A sweeping deck under a cleaning robot moves up and down on two pairs of links, and this part joins their front ends to the deck's hood. Datum is the outer face of the hood's flat steel back and its lower edge. The back is flat up to 62 mm and then slopes forward; a rubber flap covers the lowest 15 mm. The pivots, shoulder screws with M6 threads, lie 20 mm behind the back, 32 and 87 mm up, and their shoulders seat on faces 160 mm apart, with the link arms outside. The links' cross webs start 28 mm behind the pivots and lie 19 to 22 mm above them, measured with the links level; with the deck at its lowest, the links rise 12° toward the rear. If the deck jams at its rear while the 500 N lift pulls 181 mm ahead, each pivot feels about 820 N along the links. 2,000 a year, in dust.

All four pivots must stay in line, so they belong in one piece: a U of 3 mm S235, laser cut with two bends and welded to the hood.

- The web lies flat on the hood's back from 19 to 61 mm up. That clears the flap below and ends before the slope above.
- The two legs, 160 mm over their outer faces, carry 6.2 mm holes for the M6 threads. They rise above the web to reach the upper pivots.
- There each leg is a cantilever: 820 N acts 26 mm above the web's edge, which is 21 N·m. On a section 24 × 3 mm that makes 74 MPa in bending, against a yield of 235 MPa.
- The legs end 12 mm behind the pivots, 16 mm short of the links' cross webs when the links are level. With the deck at its lowest, the tilt brings the lower web forward to 28 cos 12° − 22 sin 12° = 23 mm behind the pivots, which still leaves 11 mm.
- Two 5 mm holes in the web take the welding jig's pins, which set the pivots to the hood. They are welded shut afterwards.

The part in CadQuery (millimetres):

```python
"""Link bracket. y runs rearward and z up; the outer face of the hood's back lies at y = 46, its lower edge at z = 13."""

import cadquery as cq

PLATE_T = 3
HOOD_REAR = 46
JIG_HOLE, JIG_D = (55, 56), 5  # the welding jig's pins go through hood and brackets; the holes are then welded shut
LINK_HALF = 80
DECK_PIVOT_Y = 66
DECK_PIVOT_Z = (45, 100)

t, (low, high) = PLATE_T, DECK_PIVOT_Z
back, front = DECK_PIVOT_Y + 12, HOOD_REAR + 2 * t + 2
bottom, top = low - 13, high + 12


def block(half, y):
    """A block from y to the back edge of the legs, over the bracket's full height."""
    return cq.Workplane("XY", origin=(0, y, bottom)).box(
        2 * half, back - y, top - bottom, centered=(True, False, False)
    )


# The bent strip
channel = (
    block(LINK_HALF, HOOD_REAR)
    .edges("|Z and <Y")
    .fillet(2 * t)
    .cut(block(LINK_HALF - t, HOOD_REAR + t).edges("|Z and <Y").fillet(t))
)

# Its outline in the side view
side_view = (
    cq.Workplane("YZ")
    .polyline([(0, bottom), (back, bottom), (back, top), (front + 2, top), (front, 74), (0, 74)])
    .close()
    .extrude(100, both=True)
    .edges(cq.selectors.NearestToPointSelector((0, front + 2, top)))
    .fillet(8)
    .edges("|X and >Y")
    .fillet(10)
)

pivot_holes = (
    cq.Workplane("YZ")
    .pushPoints([(DECK_PIVOT_Y, z) for z in DECK_PIVOT_Z])
    .circle(6.2 / 2)
    .extrude(100, both=True)
)

jig_x, jig_z = JIG_HOLE
jig_holes = (
    cq.Workplane("XZ", origin=(0, HOOD_REAR, 0))
    .pushPoints([(jig_x, jig_z), (-jig_x, jig_z)])
    .circle(JIG_D / 2)
    .extrude(-t)
)

result = channel.intersect(side_view).cut(pivot_holes).cut(jig_holes)
```
